This is the driven side of a hollow camera mast, 0.3 kg with its head, which a servo swings from level to upright. The servo's round horn, 22 mm wide, has four M3 threads on a 14 mm circle and a centre screw that needs a 5 mm opening. Lifting takes 1 N m; the servo stalls at 3.4 N m.

Datum is the servo's axis, x along the level mast, z up, in mm. The mast's top and bottom skins, 2 thick, have outer faces at z 15 and −11, and side tabs at x 21/70, 120/170, 200/250 and 301/351. Cross ribs and an end plate, 2 thick, have tabs at x 45, 185 and 364, from z −4 to 8. The pan servo's mounting ends at x 373. The robot's deck lies at z −14, and the mast must clear it throughout its swing. Needed: one a year.

At 0.3 kg for mast and head, every gram here loads the lift servo, so the side is 2 mm plywood. It is cut by laser with all its slots, and the mast then locates itself for gluing.

The plate is 26 mm high and runs to x 373. The skins' tabs lie in notches along both edges and the ribs' tabs in slots, each 0.2 mm larger than its tab.

Round the servo's axis the plate ends in an arc of 11 mm radius. It covers the whole horn, and clears the deck by 3 mm at every angle. Four 3.2 mm holes match the horn's threads round a 5 mm opening. At stall each screw carries 3400 / (4 × 7) = 121 N, which presses 20 MPa on the wood; in a normal lift it is 6 MPa. At least 2.4 mm of wood remains outside each hole.

The part in FreeCAD (millimetres):

```python
"""Mast horn side, drawn flat: x along the level mast, y up, the thickness along z. The servo's axis is at x -85, y 185."""

import FreeCAD as App
import Part
from FreeCAD import Vector

PLY, BEAM, PLAY = 2, 7, 0.2  # aircraft plywood, spruce, play of a tab in its slot
M3_CLOSE = 3.2
HORN_R = 7
HORN_EYE = 5
HORN_HOLES = [(HORN_R, 0), (0, HORN_R), (-HORN_R, 0), (0, -HORN_R)]
LIFT_X = -85
LIFT_Z = 185
MAST_Z = (174, 200)
MAST_END = 288
MAST_START, MAST_SKIN_START, EAR_R = -82, -64, 11
MAST_RIB_X, MAST_END_X = (-40, 100), MAST_END - BEAM - PLY
MAST_TABS = [(MAST_SKIN_START, -15), (35, 85), (115, 165), (216, 266)]
MAST_RIB_TAB_Z = (181, 193)


def patch(u0, u1, v0, v1):
    """A rectangle from edge to edge, as thick as the plywood."""
    return Part.makeBox(u1 - u0, v1 - v0, PLY, Vector(u0, v0, 0))


def slot(u0, u1, v0, v1):
    """The slot or notch for a tab of that size."""
    return patch(u0 - PLAY / 2, u1 + PLAY / 2, v0 - PLAY / 2, v1 + PLAY / 2)


def holes(d, points):
    return [Part.makeCylinder(d / 2, PLY, Vector(x, y, 0)) for x, y in points]


def mast_side():
    ear = Part.makeCylinder(EAR_R, PLY, Vector(LIFT_X, LIFT_Z, 0))
    body = patch(MAST_START, MAST_END, *MAST_Z).fuse(ear).removeSplitter()
    slots = []
    for tab in MAST_TABS:
        slots.append(slot(*tab, MAST_Z[0], MAST_Z[0] + PLY))
        slots.append(slot(*tab, MAST_Z[1] - PLY, MAST_Z[1]))
    for x in (*MAST_RIB_X, MAST_END_X):
        slots.append(slot(x, x + PLY, *MAST_RIB_TAB_Z))
    return body.cut(slots)


side = mast_side()
side = side.cut(
    holes(M3_CLOSE, [(LIFT_X + u, LIFT_Z + v) for u, v in HORN_HOLES])
    + holes(HORN_EYE, [(LIFT_X, LIFT_Z)])
)

result = side.removeSplitter()
Part.show(result)
```
